Needed: a part that passes the push of a cable clamp onto a rubber seal, without twisting or cutting it.

- Datum: floor of the seal's pocket, measured toward the cable.
- Seal: 8 mm long, its rim 49.2 mm outside and 41.2 mm inside. It must never be squeezed by more than 25%.
- Pocket: 49.4 mm bore, ending in a step at 9 mm, where the bore widens to 56 mm.
- Clamp: a split nylon collet whose base is 55.4 mm outside and 53 mm inside, resting at 13 mm when loose. Keys on that thin base take the nut's torque, so it needs backing from inside.
- Load: up to 300 N along the axis.
- A 34 mm cable must pass freely.
- Wet outdoor use; 30,000 a year.

The squeeze limit sets the shape. A 48.8 mm nose, 3 mm long, starts 1 mm inside the pocket and can go in 2 mm more before its 55.4 mm flange meets the step. Two millimetres of an 8 mm seal is the 25% allowed, however hard the nut is turned.

The flange is 2 mm thick and carries the collet's base. Behind it a spigot, 52.6 mm across and 2.5 mm long, stands inside that base and backs its keys.

The bore is 39 mm, well clear of the cable, and the nose covers nearly the whole width of the seal's rim.

PA6 is stiff enough for 300 N and is injection moulded in a plain two-part mould. The mould parts at the back of the flange, so no seam crosses the face that presses the rubber.

The model, in CadQuery:

```python
"""Thrust ring. Passes the nut's thrust from the collet to the seal's rim; its spigot backs the collet's keys.

z = 0 is the nose's face, 8 mm from the floor of the seal's pocket when loose; z points toward the cable.
"""

import cadquery as cq

WALL = 3
PLAY = 0.3
SHROUD_L = 67
O_RING_GAP = 2
TAIL_AT = 133.5
NECK_END_R = 27.7
TAIL_BORE_R = 28
SEAT_R = 19.5
THRUST_ENTRY, THRUST_STROKE, THRUST_FLANGE_T, THRUST_SPIGOT_L = 1, 2, 2, 2.5  # its flange stops the squeeze at 25%
FINGER_T = 1.2
FLOOR_BACK = SHROUD_L + WALL
HANDLE_AT = FLOOR_BACK + O_RING_GAP
NUT_AT = HANDLE_AT + TAIL_AT
THRUST_AT = NUT_AT + WALL - THRUST_ENTRY
COLLET_AT = THRUST_AT + THRUST_ENTRY + THRUST_STROKE + THRUST_FLANGE_T
POCKET_R = NECK_END_R - WALL
COLLET_R = TAIL_BORE_R - PLAY


def section(*corners):
    """A sketch through (r, z) corners; a third number rounds that corner."""
    points = [corner[:2] for corner in corners]
    face = cq.Sketch().polygon(points + points[:1])
    for r, z, *radius in corners:
        if radius:
            face = face.reset().vertices(cq.selectors.NearestToPointSelector((r, z, 0))).fillet(*radius)
    return face.reset()


nose_r, spigot_r = POCKET_R - PLAY, COLLET_R - FINGER_T - 0.2
front, back = THRUST_ENTRY + THRUST_STROKE, COLLET_AT - THRUST_AT
profile = section((SEAT_R, 0, 0.5), (nose_r - 0.05, 0), (nose_r, front), (COLLET_R - 0.05, front), (COLLET_R, back), (spigot_r, back),
                  (spigot_r - 0.1, back + THRUST_SPIGOT_L, 0.5), (spigot_r - 1.2, back + THRUST_SPIGOT_L), (nose_r - 2, front, 2),
                  (SEAT_R + 0.1, 1.5, 0.8))

result = cq.Workplane("XZ").placeSketch(profile).revolve(360, (0, 0, 0), (0, 1, 0))
```
